A crane lifts a 200 kg helicopter by two eyes, and each eye needs a post that carries its pull down to the gearbox deck. Measured up from the deck's top, the deck is 5 mm thick with a 9 mm hole, a fixed bracket with a 16.5 mm hole surrounds the post from 87 to 91 mm, and the body skin has a 20 mm hole at about 253 mm, above which the collar of a standard M8 eye bolt with 13 mm of thread must stand clear. Each eye pulls 981 N upward and up to 263 N sideways, 29 mm above its seat; the post stays in the aircraft in flight, and 60 are needed a year.

The side pull decides the diameter. The bracket props the post at 91 mm, and the pull acts 209 mm higher: 263 N x 209 mm = 55 Nm. In a 16 mm bar that is 137 MPa, far below the yield of 7075-T6, and a steel post would weigh almost three times as much. Sixteen millimetres also passes the bracket with 0.5 mm of play. It does not stay clear of the skin in a lift, though: 253 mm up, the full side pull bends the post by 2.3 mm, its slope at the bracket adds 1.2 mm and the play 0.7 mm, 4.2 mm in all, where the 20 mm hole leaves 2 mm. The designer of the body skin is therefore asked to open its hole to 26 mm, which leaves 5 mm round the post, 0.8 mm more than it leans. The post itself keeps its shape.

The post is turned from bar in one piece. Its shoulder stands on the deck, and an M8 stub 16 mm long goes through to a nut below. A 6.4 mm relief under the shoulder lets the thread run out, and sees 981 N / 32 mm² = 31 MPa from the lift. The top lies 271 mm above the deck, about 18 mm above the skin, with an M8 thread 16 mm deep for the eye's 13 mm.

The part in build123d (millimetres):

```python
"""Hoist post."""

import math
from build123d import *

PITCH = {3: 0.5, 4: 0.7, 5: 0.8, 6: 1, 8: 1.25, 10: 1.5, 12: 1.75, 14: 2, 16: 2}  # ISO 261 coarse threads
LEAD, ARC = -0.5, "arc"  # in an outline: a corner with a lead-in chamfer, and the middle of an arc


def tapped_end(m, z, depth, way=1):
    """The outline of a blind thread in the end face at z; way is the side that the face looks to."""
    floor = z - way * (depth + 3.5 * PITCH[m])
    return [(m, z), (m, z - way * depth), (m - PITCH[m], z - way * depth), (m - PITCH[m], floor), (0, floor)][::way]


HOIST_HIGH = 271
HOIST_POST = [(0, -16), (8, -16, -1), (8, -3), (6.4, -3), (6.4, 0), (16, 0, LEAD), (16, HOIST_HIGH, LEAD), *tapped_end(8, HOIST_HIGH, 16)]


def outline(points):
    """A flat face through corners (x, y); a third item rounds the corner, chamfers it if negative, or makes it the middle of an arc."""
    if sum(a[0] * b[1] - a[1] * b[0] for a, b in zip(points, [*points[1:], points[0]])) < 0:
        points = points[::-1]
    corners, marks = [Vector(p[0], p[1]) for p in points], []
    for k, (corner, point) in enumerate(zip(corners, points)):
        size = point[2] if len(point) > 2 else 0
        if size in (0, ARC):
            marks.append((corner, size == ARC))
            continue
        a, b = ((corners[(k + step) % len(points)] - corner).normalized() for step in (-1, 1))
        half = math.radians(a.get_angle(b)) / 2
        cut = size / math.tan(half) if size > 0 else -size
        middle = [(corner + (a + b).normalized() * (size / math.sin(half) - size), True)] if size > 0 else []
        marks += [(corner + a * cut, False), *middle, (corner + b * cut, False)]
    edges = []
    for k, (point, bowed) in enumerate(marks):
        after, bows = marks[(k + 1) % len(marks)]
        if bowed:
            edges.append(Edge.make_three_point_arc(marks[k - 1][0], point, after))
        elif not bows and (after - point).length > 1e-6:
            edges.append(Edge.make_line(point, after))
    return Face(Wire(edges))


def section(profile):
    """Half the section of a turned piece, from its diameters and heights."""
    return Plane.XZ * outline([(d / 2, *rest) for d, *rest in profile])


profile = HOIST_POST

with BuildPart() as piece:
    revolve(section(profile))

result = piece.part
```
